Two short pins carry the door of a benchtop plasma cleaner, one in its top edge and one in its bottom edge. We want one design for both, 600 a year.

Depths count from the door's edge. The hole is blind, 4 mm in diameter and 38 deep, and its axis lies 5 mm from the door's nearest faces. You may open it out over the first 12 mm. Between 14.9 and 31.1 the door is cut away for a hinge block with two flanged bronze bushes of 4 mm bore. The pin stays still in the door while the bushes turn on it through 110°.

The open door weighs about 2.3 kg, centred 108 from the hinge line, and its gas line may be tugged down with 50 N at 236. With blocks 144 apart, each pin sees (2.3 × 9.81 × 108 + 50 × 236) / 144 = 99 N sideways. Nothing may stand out of the door's edge, and the pin must come out again with hand tools. Dry room air.

A pin pressed into a blind hole could not be driven out again, so this one is a headless screw with a plain shank. It is turned from 303 stainless, with shank and thread cut in one chucking so that they run true.

The shank is 3.95, for 0.05 of play in the bushes. The pin is 37.5 long and its tip lies 38 deep, so it reaches 6.9 into the metal beyond the cut-out and is held on both sides of the block. With 99 N in the middle of the 16.2 gap, bending is 99 × 16.2 / 4 = 401 N mm, or 66 MPa.

The outer 7.5 mm carries an M5 x 0.5 thread. It leaves 2.5 of metal to the door's nearest faces, and its tapped hole is wide enough for the shank to pass. Screwed home, the tip jams on the hole's floor and the outer end lies 0.5 below the door's edge. A pin as long as the hole is deep would lie flush and leave nothing for tolerances: with the pin 0.2 long and the hole 0.2 shallow, its end would stand out by 0.4. This one would still lie 0.1 below the edge. A slot 1 wide and 1.2 deep takes a screwdriver. The tip is tapered over 0.7 to find the second bush.

CAD program (FreeCAD, mm):

```python
"""Hinge pin. Screws into the door's edge until its tip is tight on the hole's floor; its outer end then lies just below the edge, which is z = 0."""

import FreeCAD as App
import Part
from FreeCAD import Vector

EDGE = 0.5
PIN_D = 4
PIN_L = 37.5
PIN_SINK = 0.5  # from the door's edge down to the outer end, so that a long pin or a shallow hole can't make it stand out
PIN_THREAD = 5
PIN_THREAD_L = 7.5
PIN_PLAY = 0.05
PIN_SLOT = (1, 1.2)
STEM_LEAD_L, STEM_LEAD = 0.7, 0.4  # length of the tip's taper, and what it takes off the diameter; it leads the pin through its bushes


def turned(*corners):
    """Half the section of a round piece, as (r, z)."""
    points = [Vector(r, 0, z) for r, z in corners]
    return Part.Face(Part.makePolygon(points + points[:1]))


r, crest = (PIN_D - PIN_PLAY) / 2, PIN_THREAD / 2
end = -PIN_SINK
tip, thread_end = end - PIN_L, end - PIN_THREAD_L
section = turned((0, tip), (r - STEM_LEAD / 2, tip), (r, tip + STEM_LEAD_L), (r, thread_end + r - crest), (crest, thread_end),
                 (crest, end - EDGE), (crest - EDGE, end), (0, end))
pin = section.revolve(Vector(0, 0, 0), Vector(0, 0, 1), 360)

slot_l = PIN_THREAD + EDGE
slot_w, slot_h = PIN_SLOT
slot = Part.makeBox(slot_l, slot_w, slot_h, Vector(-slot_l / 2, -slot_w / 2, end - slot_h))

result = pin.cut(slot)
Part.show(result)
```
